- Sets the slope of a glass-needle holder on a micromanipulator: turned by hand through 90 degrees, then locked.
- Datum: turning axis and the front face of its block; z outward.
- Block: a bore 26 across and 10 deep, then a 6.2 hole. A shoulder for a retaining clip, 0.7 thick on a 5 mm groove, faces back at z = −13.
- A 3 mm pin stands 2.2 out of the bore's floor, 9.5 from the axis, 45 degrees above the level on the needle's side.
- A pointed screw presses on the disc's side at z = −5.5.
- In front: a clamp seat 16 wide, its back at z = 4; its M4 screw is 5.3 from the axis.
- Load: 200 g at 124 from the axis, with the holder level.
- The slope must be readable to 5 degrees, against a line on the block's front face, level with the axis on the side away from the needle.
- 500 a year, two per station; wiped with alcohol.

The lock has to hold 2 N x 124 mm = 0.25 N m by friction. I use the whole bore: a spigot of 25.96 rubs at 13 mm radius, on the screw's side and on the wall opposite. At a friction of 0.2, about 50 N of side force is enough.

Disc, spigot and a 6 mm stub with the clip's groove are turned from 6061 in line with each other; the rest is milled. An arc slot in the spigot's end, 3.3 wide, runs over the pin and stops it after 90 degrees.

The front disc is 33 across and 5 thick. A groove 1 mm deep and 16.1 wide squares the clamp seat, and an M4 thread, 7 deep, reaches down into the spigot. Ticks every 5 degrees, longer at each 30, run round half the rim. They are cut after the black anodising, so that they stand out as bright metal; cut before it, they would turn black too.

The model, in FreeCAD:

```python
"""Head disc. z counts from the block's back, so that the block's front face, the brief's z = 0, lies at 16; y points up when the holder is level."""

import FreeCAD as App
import Part
from FreeCAD import Vector
from math import cos, radians, sin


def polar(radius, angle, z=0):
    return Vector(radius * cos(radians(angle)), radius * sin(radians(angle)), z)


def span(size, middle=0):
    return middle - size / 2, middle + size / 2


UP = Vector(0, 0, 1)
DOWN = Vector(0, 0, -1)
PITCH = {2: 0.4, 2.5: 0.45, 3: 0.5, 4: 0.7, 5: 0.8, 6: 1, 8: 1.25, 14: 2}  # ISO metric coarse
TICK = 0.25  # depth of an engraved tick, a 90 degree vee
PIN_D = 3
HEAD_T = 16
SPIGOT_D = 26
SPIGOT_Z = 6
STUB_D = 6
CLIP_Z = 3
HEAD_TRACK_R = 9.5
DISC_D = 33
DISC_TOP = 21
KNOB_OFFSET = 5.3
JAW_W = 16
JAW_Y = (0, 20)
JAW_HEEL = 3
VEE_Z = (20, 23.2)


def block(xs, ys, zs, r):
    """A box between the given limits, its upright edges rounded."""
    height = zs[1] - zs[0]
    box = Part.makeBox(xs[1] - xs[0], ys[1] - ys[0], height, Vector(xs[0], ys[0], zs[0]))
    return box.makeFillet(r, [e for e in box.Edges if e.BoundBox.ZLength > height / 2])


def spun(profile):
    """A solid of revolution about z through (r, z)."""
    points = [Vector(r, 0, z) for r, z in profile]
    face = Part.Face(Part.makePolygon(points + points[:1]))
    return face.revolve(Vector(0, 0, 0), UP, 360)


def tapped(spot, way, d, depth):
    """Blind threads: the tap drill goes three pitches further."""
    pitch = PITCH[d]
    core, end = (d - pitch) / 2, depth + 3 * pitch
    tool = spun([(0, 0), (d / 2, 0), (d / 2, depth), (core, depth), (core, end), (0, end + 0.36 * core)])
    tool.Placement = App.Placement(spot, App.Rotation(UP, way))
    return tool


def arc_slot(radius, width, start, sweep, zs):
    end, middle = start + sweep, start + sweep / 2
    inner, outer = span(width, radius)
    z = zs[0]
    edges = [
        Part.Arc(polar(outer, start, z), polar(outer, middle, z), polar(outer, end, z)).toShape(),
        Part.Arc(polar(outer, end, z), polar(radius, end, z) + polar(width / 2, end + 90), polar(inner, end, z)).toShape(),
        Part.Arc(polar(inner, end, z), polar(inner, middle, z), polar(inner, start, z)).toShape(),
        Part.Arc(polar(inner, start, z), polar(radius, start, z) + polar(width / 2, start - 90), polar(outer, start, z)).toShape(),
    ]
    return Part.Face(Part.Wire(edges)).extrude(Vector(0, 0, zs[1] - zs[0]))


def disc_ticks():
    """Every 5 degrees, a long one at each 30."""
    ticks = []
    start = DISC_D / 2 + 0.3
    for a in range(0, 181, 5):
        end = DISC_D / 2 - (1.6 if a % 30 else 2.8)
        vee = Part.Face(Part.makePolygon([
            Vector(start, -2 * TICK, DISC_TOP + TICK),
            Vector(start, 2 * TICK, DISC_TOP + TICK),
            Vector(start, 0, DISC_TOP - TICK),
            Vector(start, -2 * TICK, DISC_TOP + TICK),
        ]))
        ticks.append(vee.extrude(Vector(end - start, 0, 0)).rotated(Vector(0, 0, 0), UP, -a))
    return ticks


def disc_profile(rim):
    """The disc as it is turned, with the groove for a DIN 6799 clip."""
    stub, r = STUB_D / 2, SPIGOT_D / 2 - 0.02
    return [(0, 0.6), (stub, 0.6), (stub, CLIP_Z - 0.8), (2.5, CLIP_Z - 0.8), (2.5, CLIP_Z), (stub, CLIP_Z), (stub, SPIGOT_Z + 0.1), (r - 0.5, SPIGOT_Z + 0.1),
            (r, SPIGOT_Z + 0.6), (r, HEAD_T), (rim, HEAD_T), (rim, DISC_TOP), (0, DISC_TOP)]


disc = spun(disc_profile(DISC_D / 2))
disc = disc.cut(block(span(JAW_W + 0.1), (JAW_Y[0] - JAW_HEEL - 3, DISC_D), (VEE_Z[0], DISC_TOP), 2.2))
disc = disc.cut(arc_slot(HEAD_TRACK_R, PIN_D + 0.3, 45.9, 88.2, (SPIGOT_Z, SPIGOT_Z + 2.5)))
disc = disc.cut(tapped(Vector(0, KNOB_OFFSET, VEE_Z[0]), DOWN, 4, 7))
disc = disc.cut(disc_ticks())

result = disc
Part.show(result)
```
